A child lifts this lid on the back of a toy spider to get a finger at the wet cell below, which should also show through the shut lid. It must stay open at 70 degrees and stay shut, without a catch to find.

Origin: hinge axis at mid width; x to the tail, z up, mm. The lid continues an egg-shaped skin, 53 x 51 x 41, centred at (7.5, -18), tail tilted 19 degrees down. The opening begins at x -8.7, is 8.4 wide at the hinge and flares to 30 at x 24.5. Its rear edge is at z -10.

The body's two halves close over the hinge from the sides, with 2.4 sockets from y ±4.2 to ±6.8. Ledges at x 17, z -2.8, outside y ±7.5, carry the shut lid. A web near (0, -8) stops its nose when open.

A springy post, 2.6 thick, crosses the middle 5.8 from the hinge, 35 degrees tailward of straight down; it gives 2 N per mm. Please plan for 60,000 a year.

The post lies halfway through the 70 degree swing, so a cam that passes over it can hold the lid at both ends. The cam has a radius of 3.1 mm, centred 2.5 mm under the hinge when shut. At either end it bends the post by 0.4 mm, 0.8 N on a 2.1 mm lever: 1.7 N mm, against roughly 0.15 N mm from the lid's own weight of about 1 g. Midway the post gives 1.1 mm, so the lid snaps over.

The lid is a 1.2 mm piece of the egg's skin in translucent red ABS, 0.2 mm smaller than its opening all round. A rib 1.1 mm wide runs along the middle, stiffens it and ends in the cam.

A lug under the front carries two 2.2 mm pins, out to y ±6.6. They need no snap, because the body's halves trap them. The short nose ahead of the hinge dips as the tail rises and meets the web.

The part in CadQuery (millimetres):

```python
"""Hatch. A rib stiffens it and ends in a cam, which goes over centre on a springy post and holds it shut or open.
It is drawn where it sits in the toy, so the hinge axis lies at x 19.5, z 41 and not at the origin."""

import math
import cadquery as cq

WALL = 1.2
PLATE = 1.1
DRAFT = 0.7
PLAY = 0.2  # running clearance, across
LEAD_IN = 0.3
EGG, EGG_TAPER = (26.5, 25.5, 20.5), 0.07  # half length, width and height
EGG_PLACE = cq.Location((27, 0, 23), (0, 1, 0), 19)
HATCH_NOSE, HATCH_NECK, HATCH_Z = 10.8, 4.2, 31
HATCH_FLARE = [(23, 4.2), (31, 5.8), (38, 10), (44, 15), (56, 16)]
HINGE = (19.5, 41)
HINGE_D = 2.2
HINGE_END = 6.6
CAM_R, CAM_DROP, CAM_HEEL = 3.1, 2.5, (-8, 0.2)  # the hatch's cam: radius, centre under the hinge, and where its rib meets the nose
RIB_TURNS = range(217, 288, 14)  # the cam's rib runs along the hatch's middle, so many degrees round the seam
DETENT_REACH = 5.8
SLOPE = math.tan(math.radians(DRAFT))


def dip(x, y, floor, rim):
    """A drafted block, which widens from its floor to its rim."""
    length, width = x[1] - x[0], y[1] - y[0]
    growth = 2 * abs(rim - floor) * SLOPE
    return (
        cq.Workplane("XY", origin=((x[0] + x[1]) / 2, (y[0] + y[1]) / 2, floor))
        .rect(length, width)
        .workplane(offset=rim - floor)
        .rect(length + growth, width + growth)
        .loft(ruled=True)
    )


def loop(points):
    edge = cq.Edge.makeSpline([cq.Vector(p) for p in points], periodic=True, parameters=list(range(len(points) + 1)))
    return cq.Wire.assembleEdges([edge])


def egg_point(turn, lift=0, depth=0):
    """A point so deep under the skin: turn runs round the seam, lift from the seam to the flank."""
    a, b, c = (size - depth for size in EGG)
    along, across = math.cos(lift) * math.cos(turn), math.sin(lift)
    point = (a * (along - EGG_TAPER * across**2), b * across, -c * math.cos(lift) * math.sin(turn) * (1 - EGG_TAPER * along))
    return (EGG_PLACE * cq.Location(point)).toTuple()[0]


def egg(depth=0):
    lifts = [math.radians(87) * (k / 10.5 - 1) for k in range(22)]
    loops = [loop([egg_point(math.radians(105 + 22.5 * k), lift, depth) for k in range(16)]) for lift in lifts]
    return cq.Workplane(obj=cq.Solid.makeLoft(loops))


def hatch_prism(inset):
    """The hatch's outline seen from above, from its rear edge up."""
    nose, neck, corner = HATCH_NOSE + inset, HATCH_NECK - inset, 2.8 - inset
    flare = [(x + inset, y - inset) for x, y in HATCH_FLARE]
    return (
        cq.Workplane("XY", origin=(0, 0, HATCH_Z + inset))
        .moveTo(nose, 0)
        .lineTo(nose, neck - corner)
        .tangentArcPoint((corner, corner))
        .lineTo(*flare[0])
        .spline(flare[1:-1], tangents=[(1, 0), (1, 0.8)], includeCurrent=True)
        .lineTo(*flare[-1])
        .lineTo(flare[-1][0], 0)
        .mirrorX()
        .extrude(30)
    )


hinge_plane = cq.Workplane("XZ", origin=(HINGE[0], 0, HINGE[1]))

rib = [egg_point(math.radians(turn), 0, WALL / 2) for turn in RIB_TURNS]
root = [(x - HINGE[0], z - HINGE[1]) for x, _, z in rib]
cam = (
    hinge_plane
    .spline(root)
    .lineTo(root[-1][0], root[-1][1] - WALL / 2)
    .lineTo(CAM_R, -CAM_DROP)
    .threePointArc((0, -CAM_DROP - CAM_R), (-CAM_R, -CAM_DROP))
    .lineTo(*CAM_HEEL)
    .close()
    .extrude(WALL, both=True)
    .intersect(dip((0, 2 * EGG[0]), (-PLATE / 2, PLATE / 2), HINGE[1] - DETENT_REACH, HINGE[1] + 6))
)

lug_r = HINGE_D / 2 + PLAY
lug = (
    cq.Workplane("XZ", origin=(HINGE[0], 0, HINGE[1]))
    .moveTo(lug_r, 0)
    .lineTo(lug_r, 6)
    .lineTo(-lug_r, 6)
    .lineTo(-lug_r, 0)
    .threePointArc((0, -lug_r), (lug_r, 0))
    .close()
    .extrude(HATCH_NECK, both=True)
    .intersect(egg(WALL / 2))
)

# a round pin with chamfered tips
pin = (
    cq.Workplane("XZ", origin=(HINGE[0], 0, HINGE[1]))
    .circle(HINGE_D / 2)
    .extrude(HINGE_END, both=True)
    .faces("|Y")
    .edges()
    .chamfer(LEAD_IN)
)

result = (
    egg()
    .cut(egg(WALL))
    .union(lug)
    .intersect(hatch_prism(PLAY))
    .union(cam)
    .union(pin)
)
```
